We need the front wall of an open tray that holds spice jars; 20,000 a year. Measure from the bottom edge at mid-length, on the inner face.

- End walls: 8 mm thick, outer faces 150 mm to either side. Each has seven fingers, 6.5 mm high, at heights 0–6.5, 13–19.5 and so on up to 78–84.5 mm. They reach 8 mm outward from the inner face.
- Floor: 4 mm thick, underside at 5 mm, reaching 3.5 mm past the inner face, with up to 0.5 mm of shift. Nothing of its seat may show outside.
- Jars behind: three rectangular ones, 47 mm wide, centred 12, 64.5 and 117 mm to the right as seen from the front, with glass up to 76 mm and lids to 81 mm. The cook must see and reach these. Round lids at the left reach 89 mm.

In a lift, the floor puts up to 40 N on this wall. It is wiped, never soaked.

The wall has to carry the floor's edge out of sight and still open up the right-hand jars. I make it from 8 mm laminated bamboo, grain lengthwise, so the end walls' fingers finish flush.

Seven sockets at each end leave six fingers, all 6.5 mm, so one cutter width serves.

The cutout is 137 mm long and 26 mm deep. Its floor at 58.5 mm shows 17.5 mm of glass under the lids. At the right, a 17 mm post keeps the corner joint at full height; its grain is short, but it is glued to the end wall. Below the cutout, 40 N spread over 284 mm gives 1,420 N·mm and under 0.4 MPa.

The floor groove is 4.3 mm high and 4 mm deep, and stops 2.5 mm from each end so that no hole shows. The outline, cutout and groove are routed flat; the sockets are cut with the wall on edge. Rim and outer edges are rounded to 1 mm for the hand.

CAD program (CadQuery, mm):

```python
"""Front wall."""

import cadquery as cq

LENGTH = 300
WALL = 8
FINGER, FINGERS = 6.5, 13
HEIGHT = FINGERS * FINGER
EASE = 1  # radius on the edges that a hand meets
CUTOUT_LENGTH, CUTOUT_DEPTH, CUTOUT_RADIUS, CUTOUT_LIP = 137, 26, 8, 3
POST = 17  # between the cutout and the right corner
CUTOUT_X = LENGTH / 2 - POST - CUTOUT_LENGTH / 2
LONG_SOCKETS = [(i + 0.5) * FINGER for i in range(0, FINGERS, 2)]
FLOOR = 4
FLOOR_Z = 5
GROOVE, GROOVE_DEPTH, GROOVE_STOP = FLOOR + 0.3, 4, 2.5
GROOVE_Z = FLOOR_Z + GROOVE / 2


def joint_cuts(length, sockets):
    """A wall's push-fit finger sockets and floor groove. A wall lies on its inner face, its top toward +y."""
    groove = (
        cq.Workplane("XY")
        .center(0, GROOVE_Z)
        .slot2D(length - 2 * GROOVE_STOP, GROOVE)
        .extrude(GROOVE_DEPTH)
    )
    return (
        cq.Workplane("XY")
        .pushPoints([(side * length / 2, y) for side in (-1, 1) for y in sockets])
        .rect(2 * WALL, FINGER)
        .extrude(WALL)
        .union(groove)
    )


def long_wall(blank):
    rim = blank.faces("<Z").edges().filter(lambda e: e.Center().y > HEIGHT - CUTOUT_DEPTH - 0.1)
    wall = blank.faces(">Z").edges().add(rim).fillet(EASE)
    return wall.cut(joint_cuts(LENGTH, LONG_SOCKETS))


cutout = (
    cq.Workplane("XY")
    .center(CUTOUT_X, HEIGHT)
    .rect(CUTOUT_LENGTH, 2 * CUTOUT_DEPTH)
    .extrude(WALL)
    .edges("|Z")
    .fillet(CUTOUT_RADIUS)
)
blank = (
    cq.Workplane("XY")
    .box(LENGTH, HEIGHT, WALL, centered=(True, False, False))
    .cut(cutout)
    .edges("|Z")
    .edges(">Y")
    .filter(lambda e: abs(e.Center().x) < LENGTH / 2 - 1)
    .fillet(CUTOUT_LIP)
)

result = long_wall(blank)
```
